Fixed to a motor shaft, this piece swings a small gear round a 0.27 mm throw at up to 9,800 rpm. The gear and its bearing weigh about 1.15 g together and push on it with up to 31 N. The bearing has a 4 mm bore, is 2 mm wide and its inner ring is 4.8 mm outside.

From the bearing's front face, the gear's back, with a 6.4 mm opening, is at 2.2 mm, a fixed plate begins at 3.7, and a collar on the motor shaft, which sets the piece's place, is at 4.5. The plate lies on one side of the shaft only, from 2.3 mm off the axis outward, with a 6.8 mm round cutout about the axis; the other side is open. The motor shaft is 2 mm in diameter, with a flat 0.8 mm from its axis centred at 3.3 mm. Up to the plate, the housing bore is 12.8 mm. Yearly need: 200.

The crank pin is 4.005 mm for a press in the bearing and stands 0.27 mm off the 2.01 mm bore, so its thinnest wall is 0.73 mm. That calls for steel: 42CrMo4, turned first about the motor's axis and then about the throw.

A 4.8 mm shoulder stops the bearing's inner ring. Behind the gear comes a 5.6 mm hub, which passes through the plate's cutout and ends on the collar. Retaining compound fills the bore so that the hub can't rock, and an M1.6 set screw locks it on the flat. The screw's hole reaches 0.4 mm past the plate's front face, so the shaft is turned until the screw can go in from the open side.

Opposite the throw stands a counterweight: a 110 degree sector, 1 mm thick, 4.8 mm in radius, 0.1 mm behind the gear. Gear, bearing and pin give about 0.38 g mm of unbalance, and the sector gives the same back. They lie about 2 mm apart along the axis, so a small rocking couple remains.

The part in build123d (millimetres):

```python
"""Eccentric."""

from collections import namedtuple
from build123d import *

SEAT_OVER = 0.005  # k5 journals
LEAD_IN = 0.3
Bearing = namedtuple("Bearing", "bore outside width flange_d flange_w", defaults=(0, 0))
ORBIT_BEARING = Bearing(4, 7, 2)  # MR74
THROW = 0.27  # with an allowance for play and bending under load
CRANK_SHOULDER_D, CRANK_SHOULDER_L = 4.8, 0.1
CRANK_NECK_D, CRANK_NECK_L = 5.4, 0.2
CRANK_HUB_D, CRANK_HUB_L = 5.6, 2.2
WEIGHT_R, WEIGHT_T, WEIGHT_ANGLE, WEIGHT_FILLET = 4.8, 1, 110, 0.8
CRANK_NECK_Z = ORBIT_BEARING.width + CRANK_SHOULDER_L
CRANK_HUB_Z = CRANK_NECK_Z + CRANK_NECK_L
CRANK_L = CRANK_HUB_Z + CRANK_HUB_L
SET_SCREW_Z = (CRANK_NECK_Z + CRANK_L) / 2
MOTOR_SHAFT_D = 2
CRANK_BORE = MOTOR_SHAFT_D + 2 * SEAT_OVER  # with room for retaining compound
THREAD = 1.6
UP = (Align.CENTER, Align.CENTER, Align.MIN)


def weight_outline():
    """The hub and, opposite the throw, the sector that balances the orbit gear."""
    with BuildSketch() as weight:
        with BuildLine():
            rim = CenterArc((0, 0), WEIGHT_R, 180 - WEIGHT_ANGLE / 2, WEIGHT_ANGLE)
            Polyline(rim @ 0, (0, 0), rim @ 1)
        make_face()
        Circle(CRANK_HUB_D / 2)
        fillet([v for v in weight.vertices() if v.X < 0 and Vector(v).length < WEIGHT_R - 1], WEIGHT_FILLET)
    return weight.sketch


with BuildPart() as crank:
    with Locations((THROW, 0, 0)):
        Cylinder((ORBIT_BEARING.bore + SEAT_OVER) / 2, ORBIT_BEARING.width, align=UP)
    chamfer(crank.edges().sort_by(Axis.Z)[0], LEAD_IN)
    with Locations((THROW, 0, ORBIT_BEARING.width)):
        Cylinder(CRANK_SHOULDER_D / 2, CRANK_SHOULDER_L, align=UP)
    with Locations((THROW, 0, CRANK_NECK_Z)):
        Cylinder(CRANK_NECK_D / 2, CRANK_NECK_L, align=UP)
    with Locations((0, 0, CRANK_HUB_Z)):
        Cylinder(CRANK_HUB_D / 2, CRANK_HUB_L, align=UP)
    with BuildSketch(Plane.XY.offset(CRANK_HUB_Z)):
        add(weight_outline())
    extrude(amount=WEIGHT_T)
    with Locations((0, 0, CRANK_L)):
        CounterSinkHole(CRANK_BORE / 2, CRANK_BORE / 2 + LEAD_IN, CRANK_L, 90)
    with BuildSketch(Plane.XZ):
        with Locations((0, SET_SCREW_Z)):
            Circle(THREAD / 2)
    extrude(amount=CRANK_HUB_D, mode=Mode.SUBTRACT)

result = crank.part
```
